Background: the front end of a soft, water-driven bladder is closed last, and then slides to and fro in a fabric pocket over the fingertip.

- The bore is half-round, 16.7 mm wide, from 1.5 to 8.5 mm above the bladder's flat face. Allow a bond line of 0.05 mm against it.
- The end face to be covered is the bladder with its skin: 22 mm wide, from 1 mm below that flat face to 11 mm above it.
- Water at 4 bar pushes outward with 35 N.
- The end slides up to 20 mm along the pocket. It can be drawn right out, and must find its way back in without catching.
- It touches the fabric directly and must have no hard edge.
- Quantity: 100 a year.

The cap has two jobs, so it has two shapes in one silicone casting: a plug that holds the pressure and a nose that leads.

The plug follows the bore less 0.05 mm and is 7 mm long. With a perimeter of 40 mm it has 280 mm² of bond, and 35 N gives 0.13 MPa of shear. The shoulder behind the nose is bonded to the end faces of bladder and skin as well.

The nose starts flush with the skin and shrinks to 87 percent after 2 mm and 55 percent after 4 mm. Its front is then about 12 by 6.6 mm, small enough to enter the pocket off-centre.

It is cured in a cup with a domed lid. The bladder's own silicone stretches with the bore and bonds to it.

The part in CadQuery (millimetres):

```python
"""Tip cap. The plug's 280 mm2 take the water's 35 N at 4 bar with 0.13 MPa of shear, and the shoulder is bonded to the ends of body and skin as well."""

import math
import cadquery as cq

BODY_W = 20
BODY_H = BODY_W / 2
WALL = 1.5  # leaves a chamber of 16.7 x 7
SKIN = 1  # a softer silicone, cast over the bladder
EDGE_R = 0.8
TIP_CAP_L = 7
TIP_NOSE = [(0, 1), (2, 0.87), (4, 0.55)]  # the tip cap's dome, which leads the actuator along its pocket: ahead of the body, and share of the skin's section
BOND_LINE = 0.05  # round the caps
PORT_Z = (WALL + BODY_H - WALL) / 2


def section(grow):
    """The body's half-round section across x, grown all round."""
    radius, base = BODY_H + grow, -grow
    half = math.sqrt(radius ** 2 - base ** 2)
    return (
        cq.Workplane("YZ")
        .moveTo(half, base)
        .threePointArc((0, radius), (-half, base))
        .close()
    )


def cap_section():
    return section(-WALL - BOND_LINE)


def tip_dome():
    rim = section(SKIN).val()
    rim = rim.fillet2D(EDGE_R, rim.Vertices())
    return [
        rim.scale(share).translate(cq.Vector(x, 0, PORT_Z / 2 * (1 - share)))
        for x, share in TIP_NOSE
    ]


dome = cq.Workplane(obj=cq.Solid.makeLoft(tip_dome()))
cap = dome.union(cap_section().extrude(-TIP_CAP_L))

result = cap
```
